We need the lower rear bodywork of a robot mower, with the rear parts of its mudguards. It is seen, stands in sun and rain, and may back into a wall with 2.3 J.

Positions in mm: x rearward from the axle, y from the centre, z from the ground.

- Fixed to the chassis by 3.5 mm screws from above, on posts at (112, ±36) and (110, ±70), z 179.
- Cover above: seam at z 182, outline through (127, 0), (120, ±125), (66, ±151), mudguards out to y ±189.6. It is joined by 2.9 mm screws from below at (108, ±110).
- Tyres: radius 104 about z 104, y 153 to 198.
- A guard's ribs pass through from inside: y ±101, up to z 107, to x 139. Its wall behind is ±111 wide.
- Chassis ribs stand behind the rear wall to take a knock: y ±56, z 112 to 140, to x 129.3.
- Red trim, 2.4 thick, z 166 to 178, y ±135, half sunk.
- Rain probe on top: two 2.9 mm screws at (108, ±18).
- Stay ahead of x 150 and above z 60.

Yearly need: 100,000.

ASA keeps its colour in the sun without paint, and a moulding can join skirt and mudguards in one piece. The wall is about 3 mm.

A flange at z 179 to 182 lies on the chassis posts and under the upper cover, so one level takes both sets of screws. Thin gussets beside the chassis screws tie it to the rear wall. In a hard knock the wall gives by about 1.2 mm at z 140, then bears on the chassis ribs, which spare the posts. Two short bosses under the flange take the rain probe's screws.

The mudguards leave about 9 mm round the tyres. The foot lies at z 68 and rises to about 82 at the outer ends. The opening for the guard's ribs is over 200 mm wide near its top and widens downward, so it leaves the tool along the main pull. The skin stands out by 2.5 mm round it, and the inside is set out by the same 2.5 mm, which keeps the wall at about 3 mm. If the inside did not follow, the wall there would be up to 5.6 mm thick: it would show sink marks and take about three times as long to cool.

The trim's recess is 1.2 mm deep and faces rearward, across that pull, so it needs a slide.

The model, in build123d:

```python
"""Rear skirt."""

import functools
import math
from build123d import *

WALL = 3
DRAFT = 1
SIDES = (-1, 1)
BIG_CLEAR = 3.9
SMALL_PILOT = 2.3
SMALL_CLEAR = 3.2
SMALL_BOSS = 6.4
REAR_PLANS = {
    252: [(-96, 0, 0), (-96, 169.4, 0), (40, 125, 300), (86.5, 109.5, 12), (92.4, 0, 700)],
    226: [(-96, 0, 0), (-96, 170, 0), (40.5, 125.6, 300), (87, 110, 12), (93, 0, 700)],
    182: [(-96, 0, 0), (-96, 171, 0), (66, 151, 80), (120, 125, 18), (127, 0, 900)],
    160: [(-96, 0, 0), (-96, 174, 0), (84, 164, 50), (128, 126, 24), (134.5, 0, 900)],
    112: [(-96, 0, 0), (-96, 186, 0), (103, 176, 30), (133, 127, 30), (139, 0, 900)],
    68: [(-96, 0, 0), (-96, 189, 0), (106, 179, 28), (134, 128, 30), (140, 0, 900)],
}
SEAM_Z = 182
SKIRT_FOOT = 68
ARCH_Y = 189.6
ARCH_ROWS = [(194, 116), (168, 115.8), (146, 116.2), (124, 124)]  # y, radius about the axle
SKIRT_POSTS, SKIRT_LINKS = [(112, 36), (110, 70)], [(108, 110)]
SKIRT_GUSSET = [(101, 181, 0), (101.2, 174, 0), (134, 146, 0), (140, 146, 0), (140, 181, 0)]  # x, z
RED_STRIP = [(0, 166, 0), (131, 166, 3), (135, 176.5, 0), (134, 178, 0), (0, 178, 0)]  # y, z
GUARD_NOTCH = [(0, 60, 0), (118, 60, 0), (104, 109, 12), (0, 109, 0)]  # y, z
FLARE, FLARE_TOP, FLARE_WIDE = 2.5, 126, 14  # the skirt stands out round the notch
SKIRT_RISE = [(135, 60, 0), (135, SKIRT_FOOT, 0), (186, 73.5, 5), (192, 84, 0), (200, 84, 0), (200, 60, 0)]  # y, z
RAIN_AT, RAIN_SCREW_Y = (108, 0), 18
WHEEL_R = 104


def lean(height, draft=DRAFT):
    return abs(height) * math.tan(math.radians(draft))


def pairs(points):
    """Each point and its mirror image in y = 0."""
    return [(p[0], s * p[1], *p[2:]) for p in points for s in (SIDES if p[1] else (1,))]


def whole(half):
    """A symmetric outline from its half; a point on the middle line without a radius is no corner."""
    return [p for p in half if p[1] or p[2]] + [(x, -y, r) for x, y, r in half[::-1] if y]


def upright(half):
    """The same for an outline that is symmetric about its first coordinate."""
    return [(u, v, r) for v, u, r in whole([(v, u, r) for u, v, r in half])]


def box(x0, x1, y0, y1, radius=0):
    return [(x0, y0, radius), (x1, y0, radius), (x1, y1, radius), (x0, y1, radius)]


def outline(corners, z=0, grow=0):
    """A wire of lines and arcs at height z (a number, or a function of x and y), set out by grow."""
    points = [Vector(x, y) for x, y, _ in corners]
    way = math.copysign(1, sum(a.cross(b).Z for a, b in zip(points, points[1:] + points[:1])))
    turns = []
    for k, (point, corner) in enumerate(zip(points, corners)):
        a, b = (point - points[k - 1]).normalized(), (points[(k + 1) % len(points)] - point).normalized()
        angle = math.atan2(a.cross(b).Z, a.dot(b))
        out = Vector(a.Y + b.Y, -a.X - b.X).normalized() * way
        point, convex = point + out * (grow / math.cos(angle / 2)), math.copysign(1, angle * way)
        radius = max(corner[2] + grow * convex, 0.3) if corner[2] else 0
        run = radius * math.tan(abs(angle) / 2)
        spots = [point - a * run, point - out * (convex * radius * (1 / math.cos(angle / 2) - 1)), point + b * run] if radius else [point]
        turns.append([Vector(p.X, p.Y, z(p.X, p.Y) if callable(z) else z) for p in spots])
    edges = []
    for turn, following in zip(turns, turns[1:] + turns[:1]):
        edges += [Edge.make_three_point_arc(*turn)] if len(turn) == 3 else []
        a, b = turn[-1], following[0]
        middle = (a + b) / 2
        edges.append(Edge.make_bezier(a, (middle.X, middle.Y, 2 * z(middle.X, middle.Y) - middle.Z), b) if callable(z) else Edge.make_line(a, b))
    return Wire(edges)


def walls(corners, *levels):
    """A solid through an outline at several (z, grow)."""
    return Solid.make_loft([outline(corners, z, grow) for z, grow in levels], ruled=True)


def drafted(corners, root, tip, grow=0, draft=DRAFT):
    """An outline drawn from its root to its tip, narrowing on the way."""
    return walls(corners, (root, grow), (tip, grow - lean(tip - root, draft)))


def slab(corners, z0, z1, grow=0):
    return Solid.extrude(Face(outline(corners, z0, grow)), (0, 0, z1 - z0))


def across(corners, y0=-250, y1=250):
    """An outline in x and z, drawn along y."""
    return Solid.extrude(Face(Plane.XZ.offset(-y0) * outline(corners)), (0, y1 - y0, 0))


def posts(points, d, root, tip, draft=DRAFT):
    """Drafted round posts, d across at the tip."""
    way = math.copysign(1, tip - root)
    return [Solid.make_cone(d / 2 + lean(tip - root, draft), d / 2, abs(tip - root), Plane((p[0], p[1], root), z_dir=(0, 0, way))) for p in points]


def rods(points, d, z0, z1):
    return [Solid.make_cylinder(d / 2, abs(z1 - z0), Plane((p[0], p[1], min(z0, z1)))) for p in points]


def rib(a, b, thickness, root, tip, draft=0.6):
    side = Vector(a[1] - b[1], b[0] - a[0]).normalized() * (thickness / 2)
    return drafted([(p[0] + s * side.X, p[1] + s * side.Y, 0) for p, s in ((a, -1), (b, -1), (b, 1), (a, 1))], root, tip, draft=draft)


def cut(*tools):
    add([s for t in tools for s in (t if isinstance(t, list) else [t])], mode=Mode.SUBTRACT)


def join(*features):
    add([s for f in features for s in (f if isinstance(f, list) else [f])])


def rear_body(heights, inset=0):
    return Solid.make_loft([outline(whole(REAR_PLANS[z]), z, -inset) for z in heights], ruled=True)


def arches(inset=0):
    """The mudguards' body: an arch about the axle that swells toward the middle."""
    def section(y, r):
        corners = [(-r, y, WHEEL_R), (-r - 1, y, 50), (r + 1, y, 50), (r, y, WHEEL_R)]
        return Wire([Edge.make_three_point_arc(corners[3], (0, y, WHEEL_R + r), corners[0]), *(Edge.make_line(a, b) for a, b in zip(corners, corners[1:]))])
    past = (2, 0, 0, -1) if inset else (0, 0, 0, 0)
    return [Solid.make_loft([section(s * (y + more), r - inset) for (y, r), more in zip(ARCH_ROWS, past)]) for s in SIDES]


SKIRT_HEIGHTS = [z for z in sorted(REAR_PLANS) if z <= SEAM_Z]


def red_strip_body(outer, inner, grow=0):
    shape = Solid.extrude(Face(Plane.YZ * outline(upright(RED_STRIP), 88, grow)), (57, 0, 0))
    return (shape & rear_body(SKIRT_HEIGHTS[-2:], outer)).cut(rear_body(SKIRT_HEIGHTS[-2:], inner))


@functools.cache
def make_rear_skirt():
    under = SEAM_Z - WALL
    with BuildPart() as skirt:
        join(rear_body(SKIRT_HEIGHTS), [arch & walls(box(20, 140, -ARCH_Y, ARCH_Y), (SKIRT_FOOT, 1.2), (SEAM_Z, 0)) for arch in arches()])
        flare = Solid.make_loft([outline(whole(REAR_PLANS[plan]), z, grow) for plan, z, grow in ((SKIRT_FOOT, SKIRT_FOOT, FLARE), (112, 112, FLARE), (112, FLARE_TOP, -1.8))], ruled=True)
        sides = upright([(0, 60, 0), GUARD_NOTCH[1], (98, 130, 0), (0, 130, 0)])
        flare = flare & Solid.make_loft([Plane.YZ * outline(sides, x, grow) for x, grow in ((131, FLARE_WIDE), (137, 1), (145, 1))], ruled=True)
        join(flare)
        cut(flare.moved(Pos(-WALL - 0.1, 0, 0)))  # the inside follows the flare, so the wall stays even
        cut([Solid.extrude(Face(Plane.YZ * outline([(s * y, z, r) for y, z, r in SKIRT_RISE], 70)), (75, 0, 0)) for s in SIDES])
        flange = slab(whole([(99, 0, 0), (99, 135, 0), (150, 135, 0), (150, 0, 0)]), under, SEAM_Z + 1)
        cut(rear_body(SKIRT_HEIGHTS, WALL + 0.1).cut(flange), arches(WALL), drafted(box(-130, 76, -200, 200), SEAM_Z + 1, SKIRT_FOOT - 1))
        cut(Solid.extrude(Face(Plane.YZ * outline(upright(GUARD_NOTCH), 120)), (30, 0, 0)), red_strip_body(-3, 1.2, 0.1))
        cut(rods(pairs(SKIRT_POSTS), BIG_CLEAR, under, SEAM_Z), rods(pairs(SKIRT_LINKS), SMALL_CLEAR, under, SEAM_Z))
        join([rib((100, y), (140, y), 2, under + 1, 140) & rear_body(SKIRT_HEIGHTS, 1.5) & across(SKIRT_GUSSET) for _, y in pairs([(0, y + s * 8) for _, y in SKIRT_POSTS for s in SIDES])])
        rain = [(RAIN_AT[0], s * RAIN_SCREW_Y) for s in SIDES]
        join(posts(rain, SMALL_BOSS, under + 1, SEAM_Z - 9))
        cut(rods(rain, SMALL_PILOT, SEAM_Z - 9, SEAM_Z))
    return skirt.part


result = make_rear_skirt()
```
